- Closes the left side of a robot's shoulder, where the cable harness passes the second joint.
- Datum: x forward and z up from the first axis at floor level; y to the left.
- Seat: the shoulder's flat rim at y = 106, with a gasket that squeezes to 0.85.
- Rim outline: tangents round arcs, centre (x, z) and radius: (78, 480) R87; (310, 269) R400; (−70, 248) R20; (73, 248) R18; (291, 290) R198, hollow.
- Below: a round skirt, R142, top at z = 290, which the cover must clear and follow.
- Threads in the rim: M5 at (157.5, 461), (117, 551.5), (16, 533), (−54.5, 420), (111, 386), (−81, 303), (85, 303).
- The harness stays inside y = 106.
- Knocks from workpieces, chips, coolant mist; people work beside it.
- 150 a year.

Nothing inside pushes against this cover, so it only has to seal, survive knocks and have no sharp edge. A flat lid would seal, but a thin flat sheet dents and drums. I make it a domed shell, 30 mm high with a wall of about 3.5 mm, and give its upper edge a broad round.

That shape changes along its height: it follows the hub at the top and blends into the skirt's curve at the foot. A sand casting in A356 gives it at 150 a year without a costly tool, and only the rim, the screw seats and the holes are machined.

The lower edge starts at z = 291, 1 mm above the skirt. Seven M5 screws sit in Ø12 recesses. The three round the hub clamp 7 mm of metal. The other four clamp 3 mm: at the lowest two the shell is only 6 to 7 mm deep, and the two above them take the same screws. Bosses of Ø17 and more carry the screw load to the gasket.

Cast and machined only, the recesses, the rim and the lower edge would have sharp edges where a hand can meet them. So all of these are filed by hand to a break of 0.3 mm after machining, and a note on the drawing calls for it. I choose a file because the recesses run out through the shell's curved side, and it follows their edges there without a cutter path of its own. With both its edges broken, the 3.5 mm rim keeps about 2.9 mm for the gasket. The program draws the edges sharp and leaves the break to that note.

CAD program (CadQuery, mm):

```python
"""Left shoulder cover."""

import math
import cadquery as cq

J2_X, J2_Z = 78, 480
COVER_WALL = 3.5
SEAM = 0.85
CLEARANCE = {3: 3.4, 4: 4.5, 5: 5.5, 6: 6.6}
SKIRT_R = 142
SKIRT_TOP = 290
HUB_R = 87
CHEEK_OUT = 106
SHOULDER_CROWN, SHOULDER_EDGE = 30, 30  # height of its covers, and width of their rounded edge
SHOULDER_SIDE = [(J2_X, J2_Z, HUB_R), (310, 269, 400), (-70, 248, 20), (73, 248, 18), (291, 290, -198)]
SHOULDER_SCREWS = [(157.5, 461), (117, 551.5), (16, 533), (-54.5, 420), (111, 386), (-81, 303), (85, 303)]


def polar(r, degrees, centre=(0, 0)):
    return centre[0] + r * math.cos(math.radians(degrees)), centre[1] + r * math.sin(math.radians(degrees))


def outline(circles):
    """Arcs and tangents that run anticlockwise round circles (x, y, r), hollow where r is negative."""
    pairs = list(zip(circles, [*circles[1:], circles[0]]))
    normals = [math.degrees(math.atan2(b[1] - a[1], b[0] - a[0]) - math.acos((a[2] - b[2]) / math.dist(a[:2], b[:2]))) for a, b in pairs]
    edges = []
    for (a, b), before, after in zip(pairs, [normals[-1], *normals], normals):
        turn = (after - before) % 360 if a[2] > 0 else -((before - after) % 360)
        edges.append(cq.Edge.makeThreePointArc(*(cq.Vector(*polar(a[2], before + turn * k / 2, a)) for k in range(3))))
        edges.append(cq.Edge.makeLine(cq.Vector(*polar(a[2], after, a)), cq.Vector(*polar(b[2], after, b))))
    return cq.Wire.assembleEdges(edges)


SHOULDER_RIM_Z = SKIRT_TOP + 1  # lower edge of the covers
face = CHEEK_OUT + SEAM


def shoulder_hood(wall=0):
    """A shoulder cover's skin: flat with a round edge at the hub, and at its foot round like the skirt."""
    rim = outline(SHOULDER_SIDE)
    marks = [(rim.positionAt(k / 64), rim.tangentAt(k / 64)) for k in range(64)]
    marks = sorted((m for m in marks if m[0].y > 262), key=lambda m: (math.atan2(m[0].y - 400, m[0].x - 20) + math.pi / 2) % math.tau)
    wires = []
    for degrees in (-8, 6, 20, 34, 48, 62, 76, 90):
        rise = (SHOULDER_CROWN - wall) * math.sin(math.radians(degrees))
        top = wall + (SHOULDER_EDGE - wall) * (1 - math.cos(math.radians(max(degrees, 0)))) + 0.07 * rise
        foot = math.sqrt((SKIRT_R - 1) ** 2 - face**2) - math.sqrt((SKIRT_R - 1 - wall * 0.9) ** 2 - (face + rise) ** 2)
        points = []
        for p, t in marks:
            low = min(max((430 - p.y) / 140, 0), 1)
            inset = top + (foot - top) * low * low * (3 - 2 * low) if degrees > 0 else top
            points.append(cq.Vector(p.x - t.y * inset, face + rise, p.y + t.x * inset))
        spline = cq.Edge.makeSpline(points, parameters=[float(k) for k in range(len(points))])
        wires.append(cq.Wire.assembleEdges([spline, cq.Edge.makeLine(points[-1], points[0])]))
    return cq.Workplane(obj=cq.Solid.makeLoft(wires))


def space_above(z, lean, inner):
    """The space outside y = inner and above a floor that passes z at the face and rises by lean."""
    outer = face + 60
    return (
        cq.Workplane("YZ")
        .polyline([(inner, z + lean * (inner - face)), (outer, z + lean * (outer - face)), (outer, 700), (inner, 700)])
        .close()
        .extrude(400, both=True)
    )


# Its outer body and its room
outer = shoulder_hood().intersect(space_above(SHOULDER_RIM_Z, 0.025, face))
boss = cq.Solid.makeCone(17 / 2, 19 / 2, 36, cq.Vector(0, 0, 0), cq.Vector(0, 0, -1))
bosses = (
    cq.Workplane("XZ", origin=(0, face - 6, 0))
    .pushPoints(SHOULDER_SCREWS)
    .eachpoint(lambda loc: boss.moved(loc), True)
)
room = shoulder_hood(COVER_WALL).intersect(space_above(SHOULDER_RIM_Z + 5, 0.05, face - 20)).cut(bosses)

# Drawn sharp: the edges of the recesses, the rim and the lower edge are filed to a break of 0.3 after machining, by a note on the drawing
result = outer.cut(room)

# Seats round the hub, seats at the thinner foot, and the holes under both
for grip, points in ((7, SHOULDER_SCREWS[:3]), (3, SHOULDER_SCREWS[3:])):
    mouths = cq.Workplane("XZ", origin=(0, face + grip, 0)).pushPoints(points)
    result = result.cut(mouths.circle(12 / 2).extrude(-24))
    mouths = cq.Workplane("XZ", origin=(0, face + grip, 0)).pushPoints(points)
    result = result.cut(mouths.circle(CLEARANCE[5] / 2).extrude(grip))
```
